A magnet head hangs over a sample plate, while the lift that moves it runs behind a curved splash wall. This part joins them. Datum: middle of the head block's foot, x across, y toward the lift.

- Head block: 62 wide, 27 high, back face at y 4, M3 screws at x ±20, z 5 and 16.
- Lift carriage: side faces at x ±52, from y 52 to 88; M4 threads at y 57 and 83, z 28; 3 mm pins at the same y, z 16.
- The wall crosses between y 42 and 49. It has two upright slots, each from x 37 to 58 on its side, open up to z 66.
- The comb's lift has arms in the same slots, at x 52 to 55 on each side. When the two lifts are closest, these come up to z 8.
- Head plate: clamped up against the block's foot at z 0, it reaches out to x ±39.5 and back to y 22.
- Worst load: 140 N up or down at y −36, when the lift stalls.
- Wet with splashes at times. 400 a year.

The wall leaves only two narrow slots, so the arm has to split in two and pass it edge on. Upright sheet is stiff in that direction. I cut and bend it from 2.28 stainless, which resists splashes.

A web bolts to the head block. From its ends two wings spread to the carriage's width and become legs, which pass the slots and lie on the side faces at x ±52. A roof is bent back from the web's upper edge.

The legs are 25 high, and start at z 10 to stay 2 above the comb's arms. At the first screw the lever is 93 mm, so 140 N gives 13 N m. On two legs, less their holes, that is about 35 MPa, far below yield.

The head must hang true, so the pins locate it and the screws, in 4.5 holes, only clamp. On each leg one pin has a 3.02 hole and the other a slot 4 long, which takes up errors in their spacing.

The web's lower edge stops at z 0.5, the wings' roots included. Its screws have 0.2 of play each way, so an edge flush with the block's foot could stand proud, by up to 0.34 at the wings' roots, 34 out from the middle, and tip the head plate.

The pins set the arm true, but not the block on its web. There the same play allows a turn of 0.2 in 20, or 0.8 across the head plate's width of 79. So tighten the block's screws with its foot on a flat plate and a 10 mm packing under each leg.

CAD program (build123d, mm):

```python
"""Magnet arm. From the hanger's foot: a web, two wings, two legs that pass the wall's slots, and a roof."""

from build123d import *

HEAVY = 2.28
DOWEL_SLIP = 3.02
DOWEL_SLOT = (4, DOWEL_SLIP)  # the second dowel of a pair stands in a slot that points at the first
LIFT_Y = 293
CARRIAGE, ARM_Y, ARM_SCREW_Z, ARM_DOWEL_Z = (104, 36, 40), 13, 4, -8
MAGNET_CARRIAGE_Z = 303
HEAD_PLATE = (79, 116, 7)
HEAD_Z = 272
HANGER = (62, 8, 27)
HANGER_Y = 223
HANGER_Z = HEAD_Z + HEAD_PLATE[2]
HANGER_SCREWS = [(x, z) for x in (-20, 20) for z in (5, 16)]
CLEAR = {2.5: 2.9, 3: 3.4, 4: 4.5, 5: 5.5}  # clearance holes
HIGH = (Align.CENTER, Align.CENTER, Align.MAX)
UP = (0, 0, 1)
FRONT = (0, -1, 0)
SIDES = (1, -1)


def prism(corners, z0, z1, draft=0):
    with BuildPart(mode=Mode.PRIVATE) as p:
        with BuildSketch(Plane.XY.offset(z0)):
            Polygon(*corners, align=None)
        extrude(amount=z1 - z0, dir=(0, 0, 1), taper=draft)
    return p.part


def facing(x, y, z, way=UP):
    """A place whose z axis points this way."""
    return Plane((x, y, z), z_dir=way).location


def bores(places, d, depth=400, sink=0):
    """Holes, to be subtracted; each goes down from its place. sink: the diameter of a countersink."""
    with BuildPart(mode=Mode.PRIVATE) as p:
        Cylinder(d / 2, depth, align=HIGH)
        if sink:
            Cone(d / 2, sink / 2, (sink - d) / 2, align=HIGH)
    return [(place if isinstance(place, Location) else Pos(*place)) * p.part for place in places]


def bent(corners, t, radius=1):
    """The section of a sheet t thick that lies to the left of these corners; the inside radius is in thicknesses."""
    p = [Vector(c) for c in corners]
    along = [(b - a).normalized() for a, b in zip(p, p[1:])]
    left = [Vector(-v.Y, v.X) for v in (along[0], *along, along[-1])]
    q = [c + (a + b) * (t / (1 + a.dot(b))) for c, a, b in zip(p, left, left[1:])]
    with BuildSketch(mode=Mode.PRIVATE) as s:
        Polygon(*p, *reversed(q), align=None)
        for k in range(1, len(p) - 1):
            outer, inner = (p[k], q[k]) if along[k - 1].cross(along[k]).Z > 0 else (q[k], p[k])
            fillet(s.vertices().sort_by_distance(inner)[0], radius * t)
            fillet(s.vertices().sort_by_distance(outer)[0], (radius + 1) * t)
    return s.sketch


MAGNET_DOWELS = [(LIFT_Y - HANGER_Y + s * ARM_Y, MAGNET_CARRIAGE_Z - HANGER_Z + ARM_DOWEL_Z) for s in SIDES]

web, leg, knee, end = HANGER[1] / 2, CARRIAGE[0] / 2 + HEAVY, 268 - HANGER_Y, LIFT_Y + CARRIAGE[1] / 2 - HANGER_Y
half, roof = HANGER[0] / 2, HANGER[2]
low = 0.5  # the web's lower edge stays clear of the head plate, whatever the play at its screws
wing = Vector(leg - half, knee - web)
with BuildPart() as p:
    extrude(bent([(0, web), (half, web), (leg, knee), (leg, end)], HEAVY), 40, dir=UP)
    with BuildSketch(Plane((half, web), x_dir=wing, z_dir=wing.cross(Vector(UP)))):
        Polygon((-20, low), (6, low), (wing.length - 4, 10), (100, 10), (100, 35), (wing.length - 4, 35), (6, roof - 2 * HEAVY), (-20, roof - 2 * HEAVY), align=None)
    extrude(amount=leg, both=True, mode=Mode.INTERSECT)
    mirror(about=Plane.YZ)
    extrude(Plane.YZ * bent([(web + 8, roof), (web, roof), (web, 10)], HEAVY), half - 5, both=True)
    add(prism([(5 - half, web + 8), (half - 5, web + 8), (leg - 9, knee - 6), (9 - leg, knee - 6)], roof - HEAVY, roof))
    add(bores([facing(x, web, z, FRONT) for x, z in HANGER_SCREWS], CLEAR[3], HEAVY), mode=Mode.SUBTRACT)
    with BuildSketch(Plane.YZ):
        with Locations(*[(y, z - ARM_DOWEL_Z + ARM_SCREW_Z) for y, z in MAGNET_DOWELS]):
            Circle(CLEAR[4] / 2)
        with Locations(MAGNET_DOWELS[0]):
            Circle(DOWEL_SLIP / 2)
        with Locations(MAGNET_DOWELS[1]):
            SlotOverall(*DOWEL_SLOT)
    extrude(amount=leg, both=True, mode=Mode.SUBTRACT)

result = p.part
```
